The signal module of a tool changer needs a front that presents nine contacts to the tool. x is across, y from the changer's axis, z from the mating face (tool positive), in mm.

1. Contact faces: z −3.5, pitch 3.5; five at y 37 and four at y 32, each row centred. Heads are 2.3 across; their shanks run back to a board 16.8 wide at z −10.6.
2. The housing behind is 30 wide, from y 28.6 to 49, and meets the cover at z −7.5. It has 3.6 holes, 4.5 deep, at (±12, 36.75).
3. M2 screws come from behind at x ±12.5, y 32.25 and 41.25, ending at z −3.6.
4. A plug body, 19.3 wide, enters from y 49 down to y 45 and forward to z −5.85.
5. Each contact carries 24 V and 3 A and is pressed by a sprung pin.
6. Nothing may stand above the contacts.
7. 1,500 yearly; humid air.

Nine contacts must sit flush, in exact places and insulated from each other. Moulding the cover round them fixes all nine at once, though each must first be set in the mould. PBT-GF30 is stiff, insulates and takes up little water.

The front wall is 2 mm thick. Behind it, one channel 18 mm wide clears the board and a wider one, 19.9 mm, clears the plug. The solid sides carry the screws and two 3.3 mm pegs that place the cover on the housing. The pegs are cored from behind to limit sink marks.

The screw holes are cored and tapped right through the 4 mm depth, to get the most thread for M2 in plastic. Repeated opening will wear these threads. An M2 × 10 screw may be 0.29 mm over length; with a nominal end at z −3.6, the longest would stand 0.19 mm above the contacts, which item 6 forbids. The housing's designer is therefore asked to seat the screw heads 0.4 mm further back, at z −14 instead of −13.6; the longest screw then ends 0.21 mm under the face, and the shortest still has 3.2 mm of thread. Item 6 depends on this change to the housing; the cover's own shape suits it as it is.

The walls have 0.6° of draft and the front edge is rounded to R0.4. The gate sits in a dimple 0.4 mm deep above the contacts, so its stub does not stand proud of the face.

The part in CadQuery (millimetres):

```python
"""Module cover."""

from math import radians, tan
import cadquery as cq

M2 = (2, 0.4, 1.6)
EDGE = 0.3  # broken edges and lead-ins
SMALL_EDGE = 0.2
MODULE_W = 30
MODULE_TOP = 49
MODULE_BOTTOM = 28.6
MODULE_SEAM_Z = -7.5
MODULE_FACE_Z = -3.5
WALL = 2
DRAFT = 0.6  # of the moulded walls
COVER_R = 2
COVER_EDGE_R = 0.4
GATE_AT = (0, 42.8)
GATE_DIMPLE = (2.8, 0.4)  # diameter and depth
GATE_D = 1  # of the pip that is left in it
COVER_SCREWS = [(x, y) for y in (41.25, 32.25) for x in (-12.5, 12.5)]
ROOM_W = 18  # for the board
ROOM_BOTTOM = 30.2
ROOM_R = 1
PLUG_ROOM = (19.9, 4.8)  # for the plug's back: width and depth
PEGS = [(-12, 36.75), (12, 36.75)]  # locate the cover
PEG = (3.3, 1.5)  # diameter and height
PEG_CORE_D = 1.6
FLOOR_R = 0.6
PAD_PITCH = 3.5
PAD_ROWS = ((5, 37), (4, 32))
PADS = [(((n - 1) / 2 - k) * PAD_PITCH, y) for n, y in PAD_ROWS for k in range(n)]
PAD_D = 2.3
PAD_HEAD_H = 0.6
PAD_SHANK_D = 1.8
PAD_GROOVE = (1.4, -1.6, -1)  # keys it in the plastic: diameter, from and to
PAD_TAIL = (0.8, 2.2)  # soldered through the board: diameter and length
PLUG_Z = -11.2
BOARD_T = 1.2
BOARD_Z = PLUG_Z - BOARD_T / 2
PAD_SHOULDER_Z = BOARD_Z + BOARD_T - MODULE_FACE_Z  # the board lies on it


def turned(outline):
    """A solid of revolution about Z from (radius, z) corners."""
    return cq.Workplane("XZ").polyline(outline).close().revolve(360, (0, 0, 0), (0, 1, 0))


def placed(part, points, z):
    """Copies of the part at the points, at that height."""
    return (
        cq.Workplane("XY", origin=(0, 0, z))
        .pushPoints(points)
        .eachpoint(lambda loc: part.val().moved(loc))
    )


def drafted(z, length, draw, end_r):
    """A prism from the outline that draw(inset) sketches, narrowing upward by the mould's draft."""
    end = draw(length * tan(radians(DRAFT))).moved(cq.Location(cq.Vector(0, 0, length)))
    return (
        cq.Workplane("XY", origin=(0, 0, z))
        .placeSketch(draw(0), end)
        .loft(ruled=True)
        .faces(">Z").edges().fillet(end_r)
    )


def panel(x0, x1, y0, y1, low_r):
    """A rectangle with its lower corners rounded."""
    return (
        cq.Sketch()
        .polygon([(x0, y0), (x1, y0), (x1, y1), (x0, y1), (x0, y0)])
        .vertices("<Y").fillet(low_r)
        .reset()
    )


def board_room(inset):
    """The channel for the board, open toward the plug."""
    return panel(inset - ROOM_W / 2, ROOM_W / 2 - inset, ROOM_BOTTOM + inset, MODULE_TOP + WALL, low_r=ROOM_R)


def plug_room(inset):
    """The channel's wider end, for the plug's back."""
    width, depth = PLUG_ROOM
    return panel(inset - width / 2, width / 2 - inset, MODULE_TOP - depth + inset, MODULE_TOP + WALL, low_r=ROOM_R)


def cover_outside():
    """The cover as its front mould half forms it."""
    half, (dimple_d, dimple_depth) = MODULE_W / 2, GATE_DIMPLE
    dimple_r = (dimple_d ** 2 / 4 + dimple_depth ** 2) / (2 * dimple_depth)
    body = drafted(
        MODULE_SEAM_Z, MODULE_FACE_Z - MODULE_SEAM_Z,
        lambda inset: panel(inset - half, half - inset, MODULE_BOTTOM + inset, MODULE_TOP - inset, low_r=COVER_R),
        COVER_EDGE_R)
    # The gate's dimple takes its pip, drawn at its greatest height: level with the face
    dimple = cq.Workplane("XZ", origin=(*GATE_AT, MODULE_FACE_Z + dimple_r - dimple_depth)).sphere(dimple_r)
    pip = cq.Workplane("XY", origin=(*GATE_AT, MODULE_FACE_Z)).circle(GATE_D / 2).extrude(-WALL)
    return body.cut(dimple).union(pip)


def make_contact_pad():
    """Moulded into the cover. Its face is z = 0; the board lies on the shoulder at its tail."""
    head, shank, (neck_d, neck_rear, neck_front) = PAD_D / 2, PAD_SHANK_D / 2, PAD_GROOVE
    tail, end = PAD_TAIL[0] / 2, PAD_SHOULDER_Z - PAD_TAIL[1]
    return turned([
        (0, 0), (head, 0), (head, -PAD_HEAD_H), (shank, -PAD_HEAD_H), (shank, neck_front), (neck_d / 2, neck_front), (neck_d / 2, neck_rear), (shank, neck_rear),
        (shank, PAD_SHOULDER_Z), (tail, PAD_SHOULDER_Z), (tail, end + EDGE), (tail - SMALL_EDGE, end), (0, end)])


cover = cover_outside()
room_h = MODULE_FACE_Z - WALL - MODULE_SEAM_Z
for room in (board_room, plug_room):
    cover = cover.cut(drafted(MODULE_SEAM_Z, room_h, room, FLOOR_R))

peg = turned([(0, 0), (PEG[0] / 2, 0), (PEG[0] / 2 - PEG[1] * tan(radians(DRAFT)), EDGE - PEG[1]), (PEG[0] / 2 - EDGE, -PEG[1]), (0, -PEG[1])])
cover = cover.union(placed(peg, PEGS, MODULE_SEAM_Z))

core_h = PEG[1] + room_h
core = turned([(0, 0), (PEG_CORE_D / 2, 0), (PEG_CORE_D / 2 - core_h * tan(radians(DRAFT)), core_h), (0, core_h)])
cover = cover.cut(placed(core, PEGS, MODULE_SEAM_Z - PEG[1]))

cover = cover.cut(placed(make_contact_pad(), PADS, MODULE_FACE_Z))

screw_holes = (
    cq.Workplane("XY", origin=(0, 0, MODULE_SEAM_Z))
    .pushPoints(COVER_SCREWS)
    .circle(M2[0] / 2)
    .extrude(MODULE_FACE_Z - MODULE_SEAM_Z)
)
cover = cover.cut(screw_holes)

result = cover
```
